One pin carries the hip joint of a wearable support frame. All positions are along its axis, from the cam's mid-plane, outward positive.

An aluminium cheek with a 10.00 mm bore, from 13.5 to 17.5, must hold the pin fast. The cam, with a 10 mm bore, sits from -4 to 4. The thigh housing turns about the pin on two lined bushes of 10 mm bore, from 4.1 to 11.1 and from -4.1 to -11.1. At the inner end a belt plate swings freely on a 10.5 mm bore, down to -18.1. A 20 mm cap closes each end, on an M5 screw that reaches in 9.5 mm; the inner cap must not pinch the belt plate.

The bushes share 1,500 N, and the housing also tilts on them with 12 Nm. It swings up to 120°, 200,000 times. Plan for 500 a year.

The pin bends little but rubs a great deal. The tilting moment puts 12 Nm / 15.2 mm = 790 N on each bush, and on one of them this can add to its 750 N share. At 1,540 N, 3.6 mm from the cam's face, the bending is about 5.5 Nm, or 59 MPa. In the bush it is 1,540 / (10 × 7) = 22 MPa. Both are easy for 10 mm, so the surface decides: C45, turned, induction-hardened and ground.

One plain diameter would either be loose in the cheek or stick in the bushes. So the pin is 9.96 mm along its length, and 10.03 mm over its outer 4 mm, where it presses into the cheek. It goes in from outside and passes everything else freely. If the thicker end began with a sharp step, 0.035 mm high, it would shave the cheek's bore and loosen the fit. So a ground lead, 0.5 mm long, rises from 9.96 to 10.03 mm. It lies from 13.0 to 13.5, between the outer bush and the cheek, and takes nothing from the press seat.

It is 35.85 mm long and ends 0.25 mm past the belt plate, so the inner cap tightens on the pin and the plate still swings. A 4.2 mm hole runs right through: it is the tapping size for the M5 threads, 12 mm deep, at both ends.

The part in CadQuery (millimetres):

```python
"""Pivot pin. It stands on its inner end: z = 0 lies 18.35 mm inward of the cam's mid-plane, and +z points outward."""

import cadquery as cq

PRINT_PLAY = 0.25
FAN_PROUD = 0.5
CHEEK_T = 4
AXLE_D, AXLE_PLAY, AXLE_PRESS, AXLE_THREAD = 10, 0.04, 0.03, 12  # pressed into the cheek, runs in two flanged 10 x 12 bushes, M5 at each end
AXLE_LEAD = 0.5  # ground, just inward of the press seat, so that no sharp step shaves the cheek's bore
HOUSING_T = 26
INNER_Z = -HOUSING_T / 2
BELT_PLATE_T = 4
BELT_PLATE_GAP = 1.1
PAD_Z = INNER_Z - BELT_PLATE_GAP - BELT_PLATE_T
FAN_TOP = HOUSING_T / 2 + FAN_PROUD
CHEEK_TOP = FAN_TOP + CHEEK_T
AXLE_TOP, AXLE_FOOT = CHEEK_TOP, PAD_Z - PRINT_PLAY
AXLE_L = AXLE_TOP - AXLE_FOOT

run_r = (AXLE_D - AXLE_PLAY) / 2
seat_r = (AXLE_D + AXLE_PRESS) / 2

pin = (
    cq.Workplane("XZ")
    .polyline([
        (0, 0),
        (run_r, 0),
        (run_r, AXLE_L - CHEEK_T - AXLE_LEAD),
        (seat_r, AXLE_L - CHEEK_T),
        (seat_r, AXLE_L),
        (0, AXLE_L),
    ])
    .close()
    .revolve(360, (0, 0, 0), (0, 1, 0))
    .faces("<Z or >Z").edges().chamfer(0.5)
    .faces(">Z").workplane().hole(2 * 2.1)
    .faces(">Z").workplane().hole(2 * 2.5, AXLE_THREAD)
    .faces("<Z").workplane().hole(2 * 2.5, AXLE_THREAD)
)

result = pin
```
